Two brackets carry the beam of a small gantry that moves a welding head. Each bracket has a foot plate, a top plate and a pair of upright side plates. This part is the side plate; 20 are needed a year.

Heights count from the foot plate's upper face, y from its front edge.
- The foot plate spans y = 0 to 218. The top plate's underside is at height 247 and spans y = 74 to 268.
- The pair's outer faces are 130 mm apart. Screw heads on the foot start 10 mm outside them.
- Two M10 threads go right through the top plate at y = 126, 100 mm apart across the bracket. Their edges come within 0.5 mm of the pair's inner faces.
- A cross web stands between the pair at y = 178 to 187.5, over the full height, and takes the forces across the bracket.
- Load on each plate: 900 N along y, either way, at height 411, plus 45 N m from the overhanging gantry.
- The bracket must be stiff. Its foot and top are machined parallel after assembly. The bracket is painted.

Stiffness decides here, not strength. The moment at the foot is 900 N x 0.411 m + 45 = 415 N m. A plate 9.53 mm thick and 190 mm long at the foot has a section modulus of 9.53 x 190² / 6 = 57,300 mm³, so the stress is only about 7 MPa.

I cut it by laser from S235 plate, which welds easily to the foot, top and web. Since both outer plates are machined afterwards, the cut edges need no machining. The oxide that cutting with oxygen leaves on them is ground off before welding and their sharp corners are broken, or the paint would flake there.

The outline is a plain four-sided plate that leans back with the top plate. It runs from y = 10 to 200 at the foot and from y = 80 to 243 at the top. This uses most of both plates' depth and leaves at least 6 mm at each end for the weld to run round. On the inner face, the weld under the top plate is left out from y = 111 to 141, so that the drill and tap for the M10 thread come out clear of it. It has no holes, and either face can point outward, so one blank serves all four places.

The part in build123d (millimetres):

```python
"""Bracket gusset. Its x is the brief's y plus 112, its y is the height above the foot plate, and z runs through its thickness."""

from build123d import *

Z = Vector(0, 0, 1)
PLATE_10 = 9.53
BASE_TOP = 806
DECK_THICKNESS = 25
DECK_Z = BASE_TOP + DECK_THICKNESS
BRACKET_PLATE = 14  # foot and top are milled flat and parallel after welding, both brackets to one height
GUSSET_FOOT, GUSSET_HEAD = (122, 312), (192, 355)
GANTRY_Z = 1125
SADDLE = (150, 152, 19)
SEAT_Z = GANTRY_Z - SADDLE[2]
GUSSET_HEIGHT = SEAT_Z - DECK_Z - 2 * BRACKET_PLATE


def flat(corners, thickness, radius=0):
    """A plate on z = 0 with this outline."""
    with BuildSketch() as sketch:
        Polygon(*corners, align=None)
        if radius:
            fillet(sketch.vertices(), radius)
    extrude(sketch.sketch, amount=thickness, dir=Z)


with BuildPart() as part:
    flat([(GUSSET_FOOT[0], 0), (GUSSET_FOOT[1], 0), (GUSSET_HEAD[1], GUSSET_HEIGHT), (GUSSET_HEAD[0], GUSSET_HEIGHT)], PLATE_10)

result = part.part
```
